This is the weathertight case round the cameras in a robot's head, with the frame for their windows. Origin: middle of the top face of the metal tray under it, in the window plate's rear plane; y forward, z up.

- Tray: 3 mm thick, front edge y −9.5, upturned sides x ±89 inside. 3 mm gasket, outside x ±77.5, y −200 to −10, squeezed to 2. M3 threads at x ±81.5, y −186, −104, −22.
- Contents: x ±69, y −186 to −19, 75 high; only the lenses go on to y −11, from z 22 up.
- Windows, flange 2 mm thick: 64 mm at x 42, 48 mm at x −48, both z 47, on 2.5 mm O-rings of 56 and 40 bore.
- Window plate: 168 x 92, centre z 53. Tapping screws 2.9 at 45° on 84 and 68 mm circles round the windows.
- M16 lamp at x −8, z 81. Wiper spindle 5 mm at x −2, z 17, with a 1.5 mm O-ring.
- Rear: two M12 fittings at x ±42, z 59.
- Hood: open at its sides, which end at x ±87.8; inside z −3 to 113 at its front edge, y 15, from where the top rises rearward at 3.5°; tapping screws at x ±60, y 3, top and bottom.
- 80 a year.

Every separate wall would be another joint to seal, so frame and case are one piece. Its undercuts and deep box would need a costly mould; sintered PA12 needs none. The powder leaves pores, so an epoxy primer closes them before painting.

The box has 2.5 mm walls and is open below. Its rim, 170 mm wide, stands on the tray with its sides, and the gasket's land is 2 mm higher. That sets the squeeze however hard the six screws are tightened.

The front wall is 9 mm thick, to hold the seats. Each window's flange drops into a recess, over a 1.95 mm deep gland that squeezes the O-ring by 22 %. The plate's screws get blind 2.3 mm holes, 7.5 deep, so none opens into the case. The lamp passes a 16.4 mm hole and the spindle one of 5.6, with a seat for its ring.

Round the window plate the frame comes forward to fill the hood's mouth, and takes the hood's four screws. The rear fittings get 12.4 mm holes.

The model, in CadQuery:

```python
"""Face frame. The brief's origin lies at (0, 120, 891) here, and its tray is called the sled."""

import math
import cadquery as cq

SHEET = 2
STOUT = 3
TAPE_W = 6
TAPE_GAP = 2
HEAD_FLOOR_Z = 886
SLED_Z = HEAD_FLOOR_Z + SHEET
SLED_Y = (-100, 110.5)
CAMERA_CASE, CAMERA_WALL, CAMERA_RIM = (76, -78.5, 992), 2.5, (85, 5.5)  # half width, back, top; half width, thickness
CAMERA_PORT = (42, 950, 12.4)  # x, z, diameter: in its back wall, the head's socket on the right and a membrane vent on the left
CAMERA_CASE_SCREWS = [(side * 81.5, y) for side in (-1, 1) for y in (-66, 16, 98)]
HEAD_TOP = (110, -124, 1022)
HEAD_BROW_Z = 1006
HEAD_FRONT_Y = 135
CHEEK_X = (88, 114)
SEAM = 0.4
FACE_Y = 120
FACE = (168, 92)
FACE_Z = 944
FACE_WALL = 9
FRAME_SCREW = (60, 123)
WINDOWS = {"zoom": (42, 938, 56), "thermal": (-48, 938, 40)}  # x, z, diameter
LAMP_AT = (-8, 972)
WIPER_AT = (-2, 908)
WIPER_SEAL_SEAT = (7.4, 2.1)
WINDOW_FLANGE, WINDOW_CORD, WINDOW_GLAND, WINDOW_SCREW_MARGIN = 2, 2.5, 1.95, 28  # four screws close round each window keep its O-ring squeezed by 22 %
CLEARANCE = {3: 3.4, 4: 4.5, 5: 5.5, 6: 6.6, 8: 9}


def circle_of(d, count=4, start=45):
    return [(d / 2 * math.cos(a), d / 2 * math.sin(a)) for a in (math.radians(start + 360 * k / count) for k in range(count))]


def block(x, y, z):
    return cq.Workplane("XY", origin=(x[0], y[0], z[0])).box(x[1] - x[0], y[1] - y[0], z[1] - z[0], centered=False)


HOOD_HALF, HOOD_SLOPE = CHEEK_X[0] - SEAM / 2, (HEAD_BROW_Z - HEAD_TOP[2]) / (HEAD_FRONT_Y - HEAD_TOP[1])
FACE_SCREWS = [(x + u, z + v) for x, z, d in WINDOWS.values() for u, v in circle_of(d + WINDOW_SCREW_MARGIN)]
SLED_TOP = SLED_Z + STOUT
CAMERA_SILL = (CAMERA_CASE[0] + 1.5, (CAMERA_CASE[1] - 1.5, SLED_Y[1] - 0.5))  # the gasket's outside: half width, back and front


def hood_z(y):
    """The height of the hood's outside at y."""
    return HEAD_BROW_Z + HOOD_SLOPE * (y - HEAD_FRONT_Y)


(half, back, top), (rim, rim_t), front, sill = CAMERA_CASE, CAMERA_RIM, FACE_Y - FACE_WALL, SLED_TOP + TAPE_GAP
sill_half, (sill_back, sill_front) = CAMERA_SILL
brow_y = HEAD_FRONT_Y - 0.5
roof = SHEET * math.hypot(1, HOOD_SLOPE)  # the hood's sheet, measured upright

frame = (
    cq.Workplane("YZ")
    .polyline([(front, SLED_Z), (brow_y, SLED_Z), (brow_y, hood_z(brow_y) - roof), (front, hood_z(front) - roof)])
    .close()
    .extrude(HOOD_HALF, both=True)
    .cut(block((-FACE[0] / 2 - 0.5, FACE[0] / 2 + 0.5), (FACE_Y, HEAD_FRONT_Y), (FACE_Z - FACE[1] / 2 - 0.5, FACE_Z + FACE[1] / 2 + 0.5)))
    .union(block((-half, half), (back, front), (sill, top)))
    .union(block((-rim, rim), (sill_back, front), (SLED_TOP, sill + rim_t)))
    .cut(block((CAMERA_WALL - half, half - CAMERA_WALL), (back + CAMERA_WALL, front), (sill + rim_t, top - CAMERA_WALL)))
    .cut(block((TAPE_W - sill_half, sill_half - TAPE_W), (sill_back + TAPE_W, sill_front - TAPE_W), (sill, sill + rim_t)))
    .cut(block((-sill_half - 0.5, sill_half + 0.5), (sill_back, front), (SLED_TOP, sill)))  # the rim's sides stand on the sled, and set the gasket's squeeze
)

frame = (
    frame.copyWorkplane(cq.Workplane("XZ", origin=(0, back, 0)))
    .pushPoints([(side * CAMERA_PORT[0], CAMERA_PORT[1]) for side in (1, -1)])
    .circle(CAMERA_PORT[2] / 2)
    .cutBlind(-CAMERA_WALL)
    .copyWorkplane(cq.Workplane("XY", origin=(0, 0, SLED_TOP)))
    .pushPoints(CAMERA_CASE_SCREWS)
    .circle(CLEARANCE[3] / 2)
    .cutBlind(sill + rim_t - SLED_TOP)
)

face = cq.Workplane("XZ", origin=(0, FACE_Y, 0))
bores = [(LAMP_AT, 16.4, FACE_WALL), (WIPER_AT, 5.6, FACE_WALL), (WIPER_AT, *WIPER_SEAL_SEAT)]  # at, diameter, depth
for x, z, d in WINDOWS.values():  # each window lies on an O-ring
    bores += [
        ((x, z), d + 8.5, WINDOW_FLANGE + 0.3),
        ((x, z), d + 2 * WINDOW_CORD + 0.6, WINDOW_FLANGE + WINDOW_GLAND),
        ((x, z), d - 2, FACE_WALL),
    ]
for at, d, depth in bores:
    frame = frame.copyWorkplane(face).pushPoints([at]).circle(d / 2).cutBlind(depth)
frame = frame.copyWorkplane(face).pushPoints(FACE_SCREWS).circle(2.3 / 2).cutBlind(7.5)

screw_x, screw_y = FRAME_SCREW
floor_seats = cq.Workplane("XY", origin=(0, screw_y, HEAD_FLOOR_Z))
hood_seats = cq.Workplane(cq.Plane((0, screw_y, hood_z(screw_y)), (1, 0, 0), (0, -HOOD_SLOPE, 1)))
for seats, depth in ((floor_seats, 10.2), (hood_seats, -10.2)):
    frame = frame.copyWorkplane(seats).pushPoints([(-screw_x, 0), (screw_x, 0)]).circle(2.3 / 2).cutBlind(depth)

result = frame
```
